Closing the underside of a model servo, this cover also keeps the circuit board in place. All depths are from the seam with the case above, whose outline there is 39.6 x 19.6 mm and whose tongues are 0.5 mm thick and 0.6 mm long. They run between the screw corners, their inner faces 1.05 mm in from that outline, on every side but the +y end. The board's lower face lies 0.2 mm deep, with small components on it; soldered tails reach 1.2 mm. The case supports the board from above near its long edges, at x ±8 and at y 13.8 and -1.15 from the centre. Four 2 mm screws enter from below at (±7.6, ±17.6), with heads 3 mm across and 1.3 mm high that may not stand out. At the +y end a 7.2 mm wide rubber grommet is squeezed against the rim, and its 9 mm flange hangs 0.9 mm deep inside the wall. Dust should stay out. 100,000 a year.

A shallow tray in glass-filled nylon does the job: 3.2 mm deep with a 1.2 mm floor, which leaves 1.8 mm under the board for components and solder tails. It parts at the rim and draws straight, with 2 deg of taper outside.

Four posts stand exactly under the case's supports. They are 0.04 mm too high, so closing the cover nips the board without bending it between supports. A wider web behind each post stops short of the board.

The rim has rebates 0.8 mm deep for the 0.6 mm tongues, so the seam closes before a tongue touches bottom. They leave out a stretch at the cable end, where the grommet's flange hangs.

Screw heads sit in recesses 1.5 mm deep, 0.2 mm below the surface, and bear on 1.7 mm of solid plastic at each corner.

The part in FreeCAD (millimetres):

```python
"""Bottom cover, the way up it sits in the servo: z = 0 is its underside, and the seam that depths are taken from is at z = BOTTOM_H."""

import FreeCAD as App
import Part
from FreeCAD import Vector
from math import radians, sqrt, tan

CASE_W, CASE_L, CASE_R = 20, 40, 0.7  # largest at the mounting plane; tilts lead first into the usual 41 x 20.5 cut-out
BOTTOM_H, MIDDLE_H = 3.2, 22.3
SEAM = BOTTOM_H + MIDDLE_H  # the upper seam, at the far end of the case above, which is the mounting plane; heights named _Z are measured from it
WALL = 1.2
FOOT_WALL = 1.05
RIB_T = 0.9
DRAFT = 0.5  # the case's upright walls lean in by this much, away from the mounting plane
BOTTOM_TAPER = 2
BOTTOM_R = 0.3
LIP_W = 0.5
REBATE_H = 0.8
LOWER_LIP_PLAY = 0.05
INNER_R = 0.4
FOOT_INSET = MIDDLE_H * tan(radians(DRAFT))
FOOT_ROOM = FOOT_INSET + FOOT_WALL
OUTPUT_Y = 10
MESHES = (
    (0.3, 20, 9, 51, 0.45, 0.05, 0.9),
    (0.3, 25, 11, 49, 0.25, 0.04, 1.9),
    (0.5, 25, 9, 27, 0.2, 0.05, 3.6),
    (0.65, 25, 9, 25, 0.2, 0.07, 5.6),
)
CENTRES = [module * (pinion + wheel) / 2 for module, _, pinion, wheel, *_ in MESHES]
LONG_PIN_Y = OUTPUT_Y - CENTRES[3]
MOTOR_Y = LONG_PIN_Y - CENTRES[0]
GEAR_GAP = 0.25
SCREW_X, SCREW_Y = 7.6, 17.6
SCREW_D = 2
RECESS_D = 3.2
RECESS_DEPTH = 1.5
BOSS_R = 1.85
CORNERS = [(sx * SCREW_X, sy * SCREW_Y) for sy in (-1, 1) for sx in (-1, 1)]
MOTOR_D = 16
MOTOR_L = 15
MOTOR_Z = -6.7
BOARD_T = 0.8
LEDGE_X, LEDGE_Y, PARTITION_T = 7.6, 13.8, 1.3  # ribs that hold the board's edges
POST_W, POST_WEB_W, POST_NIP = 1, 1.5, 0.04  # in the bottom cover; they clamp the board on the ribs
PARTITION_Y = MOTOR_Y + (MOTOR_D + PARTITION_T) / 2 + GEAR_GAP
BOARD_Z = MOTOR_Z - MOTOR_L  # the face that lies on the motor's end cap


def rounded(corners, z):
    """A closed wire with right-angled corners, each given as x, y and its radius."""
    points = [Vector(x, y, z) for x, y, _ in corners]
    arcs = []
    for i, (_, _, r) in enumerate(corners):
        p = points[i]
        before = (points[i - 1] - p).normalize()
        after = (points[(i + 1) % len(points)] - p).normalize()
        middle = p + (before + after) * (r * (1 - sqrt(0.5)))
        arcs.append((p + before * r, middle, p + after * r))
    edges = []
    for i, arc in enumerate(arcs):
        edges.append(Part.LineSegment(arcs[i - 1][2], arc[0]).toShape())
        edges.append(Part.Arc(*arc).toShape())
    return Part.Wire(edges)


def drafted(outline, start, end, angle=DRAFT):
    """A solid on the outline at the height start, whose sides lean in by the angle toward the height end."""
    lean = abs(end - start) * tan(radians(angle))
    return Part.makeLoft([outline(start, 0), outline(end, lean)], True, True)


def edges_at(shape, z):
    return [e for e in shape.Edges if abs(e.CenterOfMass.z - z) < 0.01]


def case_outline(z, lean):
    inset = FOOT_INSET + lean
    x, y, r = CASE_W / 2 - inset, CASE_L / 2 - inset, CASE_R - inset
    return rounded([(x, -y, r), (x, y, r), (-x, y, r), (-x, -y, r)], z)


def room_outline(z, lean):
    """The inside of the case, less the four corners that carry the screws."""
    boss_r = RECESS_D / 2 + RIB_T + lean
    wall_x, wall_y = CASE_W / 2 - FOOT_ROOM - lean, CASE_L / 2 - FOOT_ROOM - lean
    boss_x, boss_y = SCREW_X - boss_r, SCREW_Y - boss_r
    r = INNER_R + 0.1 - lean
    quarter = [(wall_x, boss_y, r), (boss_x, boss_y, boss_r), (boss_x, wall_y, r)]
    corners = []
    for sx, sy in (1, 1), (-1, 1), (-1, -1), (1, -1):
        corners += [(sx * x, sy * y, radius) for x, y, radius in quarter[::sx * sy]]
    return rounded(corners, z)


def rectangle(x, y, width, length, z):
    """A rectangular wire centred on x, y."""
    w, l = width / 2, length / 2
    return Part.makePolygon([
        Vector(x - w, y - l, z),
        Vector(x + w, y - l, z),
        Vector(x + w, y + l, z),
        Vector(x - w, y + l, z),
        Vector(x - w, y - l, z),
    ])


board_h = SEAM + BOARD_Z - BOARD_T
cover = drafted(case_outline, BOTTOM_H, 0, BOTTOM_TAPER)
cover = cover.makeFillet(BOTTOM_R, edges_at(cover, 0))

# Tray and rebates
tray = drafted(room_outline, BOTTOM_H, WALL)
tray = tray.makeFillet(INNER_R, edges_at(tray, WALL))
cover = cover.cut(tray)

# The rebates run between the screw corners, along three walls; the cable's end has none
rebate_w, free = LIP_W + 2 * LOWER_LIP_PLAY, 2 * (BOSS_R + 1 - LOWER_LIP_PLAY)
side_l, end_l = 2 * SCREW_Y - free, 2 * SCREW_X - free
side_x = CASE_W / 2 - FOOT_ROOM + LIP_W / 2
end_y = CASE_L / 2 - FOOT_ROOM + LIP_W / 2
rebate_z = BOTTOM_H - REBATE_H
for x in (-side_x, side_x):
    cover = cover.cut(Part.makeBox(rebate_w, side_l, REBATE_H, Vector(x - rebate_w / 2, -side_l / 2, rebate_z)))
cover = cover.cut(Part.makeBox(end_l, rebate_w, REBATE_H, Vector(-end_l / 2, -end_y - rebate_w / 2, rebate_z)))

# Posts that clamp the board against the middle case's ribs
for width, top in (POST_W, board_h + POST_NIP), (POST_WEB_W, BOTTOM_H - REBATE_H):
    posts = []
    for x in (-LEDGE_X - width / 2, LEDGE_X + width / 2):
        for y in (LEDGE_Y, PARTITION_Y):
            posts.append(drafted(lambda z, lean: rectangle(x, y, width - 2 * lean, WALL - 2 * lean, z), WALL, top))
    cover = cover.multiFuse(posts).removeSplitter()

# Recessed screw holes
recess_end_r = RECESS_D / 2 - RECESS_DEPTH * tan(radians(DRAFT))
for x, y in CORNERS:
    cover = cover.cut(Part.makeCone(RECESS_D / 2, recess_end_r, RECESS_DEPTH, Vector(x, y, 0)))
    cover = cover.cut(Part.makeCylinder((SCREW_D + 0.2) / 2, BOTTOM_H - RECESS_DEPTH, Vector(x, y, RECESS_DEPTH)))

result = cover.removeSplitter()
Part.show(result)
```
